Two of these lock the guide bar on a tile saw's table, one at each end, turned by wet fingers and without tools.

Measured from the washer that it bears on, an M6 thread begins 7 mm in and is 4.9 mm long. Turning the part draws the two together and must give at least 200 N of clamp force. The washer is 18 mm across, and its centre is 23 mm below the table top; tiles may overhang there, so nothing may reach above the top. Outwards, up to 25 mm is free. Grit and water are always about. The saw is built 20,000 times a year, which makes 40,000 pieces.

Wet fingers slip on a round knob, so this one has two wings, 23 mm across and 4 mm thick, on a 14 mm hub. A pinch of 15 N near the end of each wing, 20 mm apart, gives 15 × 0.020 = 0.30 Nm, and on an M6 thread about 0.30 / (0.2 × 0.006) = 250 N.

The grip is PA6, moulded over a standard M6 x 20 hexagon bolt; 40,000 a year pay for the mould. The hexagon keys the bolt against turning, with 6.5 mm of plastic under the head and 3.5 mm above it. That leaves 13.5 mm of thread outside, enough to pass right through the mating thread, which ends at 11.9 mm.

At 14 mm high the knob is easy to hold and well within the room outwards. Turned upright, its wings still end 11.5 mm below the table top. The sides have 1 degree of draft, and the edges are rounded for the fingers.

The model, in CadQuery:

```python
"""Fence knob. Thumb knob: a hub with two wings."""

import math

import cadquery as cq

WING_D = 14
WING_H = 14
WING_SPAN = 23
WING_T = 4
WING_BOLT = 20
WING_BOLT_Z = 6.5


def make_bolt(length):
    """ISO 4017 M6."""
    head = cq.Workplane("XY").polygon(6, 10 / math.cos(math.pi / 6)).extrude(4)
    shank = cq.Workplane("XY").circle(3).extrude(-length)
    return head.union(shank)


plan = (
    cq.Sketch()
    .circle(WING_D / 2)
    .rect(WING_SPAN, WING_T)
    .clean()
    .vertices()
    .fillet(1.5)
    .reset()
)

knob = (
    cq.Workplane("XY")
    .placeSketch(plan)
    .extrude(WING_H, taper=1)
    .faces(">Z")
    .edges()
    .fillet(0.8)
    .cut(make_bolt(WING_BOLT).translate((0, 0, WING_BOLT_Z)))
)

result = knob
```
